A rod, 17 mm in diameter, slides in a sleeve to set the distance between the two legs of a wearable seat. Design the catch that holds it, yet lets the rod turn all round.

Depths are from the rod's axis, rearward.
- The sleeve's bore has a radius of 8.65. Three ring grooves in it are 7.4 wide with a floor at radius 10.7; each opens to the rear in a window, where the sleeve's back lies 11 from the axis and the edges are bevelled by 1.
- The rod has a pocket 7.3 square, open to the rear, with its floor 5 in front of the axis.
- A 2 mm pin crosses the rod 5 from the catch's centre, on the side away from the rod's tip, and 2.2 behind the axis. It must keep the catch in; the pocket gives room to 5.8 there, 3.1 wide.
- Spring: 4.4 outside, 18.5 free, on the pocket's floor.
- 250 N along the rod, drawing it out of the sleeve.
- A bare fingertip releases it.
- Volume: 20,000 a year.

The catch must lock along the rod but not around it. So it is a 6.8 mm square button whose crown is trimmed to a radius of about 10.5 about the rod's axis. That clears the groove's floor at 10.7 all the way round, and lies 0.5 under the sleeve's back, within a fingertip's reach. The crown is also domed, which lowers its edges and shortens the push to release. That push is still about 2, so the fingertip has to follow the crown to 2.5 under the sleeve's back; the bevels widen the window to 9.4 for it.

It is moulded in PA6-GF30, with the spring's bore on the core. The spring seats 7.8 behind the axis, so it is 12.8 long when fitted and pushes from the start. A narrower relief beyond the seat leaves 1.7 of crown.

One ear, 2.5 thick, stops on the cross pin. It points away from the rod's tip, so the pocket wall on the tip side, which passes the 250 N on, isn't cut. The back stands 1.3 in front of the axis and leaves 3.7 of travel to the pocket's floor.

The model, in CadQuery:

```python
"""Width catch. Its one ear points away from the rod's tip, so the walls that take the rod's pull stay whole.
The rod's axis is x, with the tip toward -x; y runs forward, so depths behind the axis are negative here."""

import math
import cadquery as cq

RIB_DRAFT = 0.5
PIN_DRAFT = 0.6
CATCH = 6.8
CATCH_DOME = 15
CATCH_R = 10.5
CATCH_EAR = 5.5
CATCH_SHOULDER = -1.2
CATCH_BACK = 1.3
CATCH_SPRING_SEAT = -7.8
WIDTH_SPRING = (0.45, 4.4, 11, 18.5)


def tan(angle):
    return math.tan(math.radians(angle))


def push_button(size, radius, dome, top, shoulder, back, ears, spring, seat):
    """A square button along y with a domed top and a spring bore. An ear stops on the pin that keeps it in."""
    square = cq.Sketch().rect(size, size).vertices().fillet(radius)
    ear = cq.Sketch().rect(size / 3, ears[1] - ears[0]).vertices().fillet(0.6)
    button = (
        cq.Workplane("XZ", origin=(0, shoulder, 0))
        .placeSketch(square)
        .extrude(shoulder - top + 1, taper=RIB_DRAFT)
        .intersect(cq.Workplane("XY", origin=(0, top + dome, 0)).sphere(dome))
        .union(
            cq.Workplane("ZX", origin=(0, shoulder, 0))
            .placeSketch(square)
            .extrude(back - shoulder, taper=RIB_DRAFT)
        )
        .union(
            cq.Workplane("ZX", origin=(sum(ears) / 2, shoulder, 0))
            .placeSketch(ear)
            .extrude(back - shoulder, taper=RIB_DRAFT)
        )
    )
    bore, core, skin = spring[1] / 2 + 0.15, spring[1] / 2 - spring[0] - 0.2, top + size / 4
    spring_bore = (
        cq.Workplane("XY")
        .polyline([
            (0, skin),
            (core - 0.1, skin),
            (core, seat),
            (bore, seat),
            (bore + (back - seat) * tan(PIN_DRAFT), back),
            (0, back),
        ])
        .close()
        .revolve(360, (0, 0, 0), (0, 1, 0))
    )
    return button.cut(spring_bore)


catch = push_button(CATCH, 1, CATCH_DOME, -CATCH_R, CATCH_SHOULDER, CATCH_BACK, (0, CATCH_EAR), WIDTH_SPRING, CATCH_SPRING_SEAT)
catch = catch.intersect(cq.Workplane("YZ").circle(CATCH_R + 0.05).extrude(CATCH, both=True))  # its edges clear the groove's floor

result = catch
```
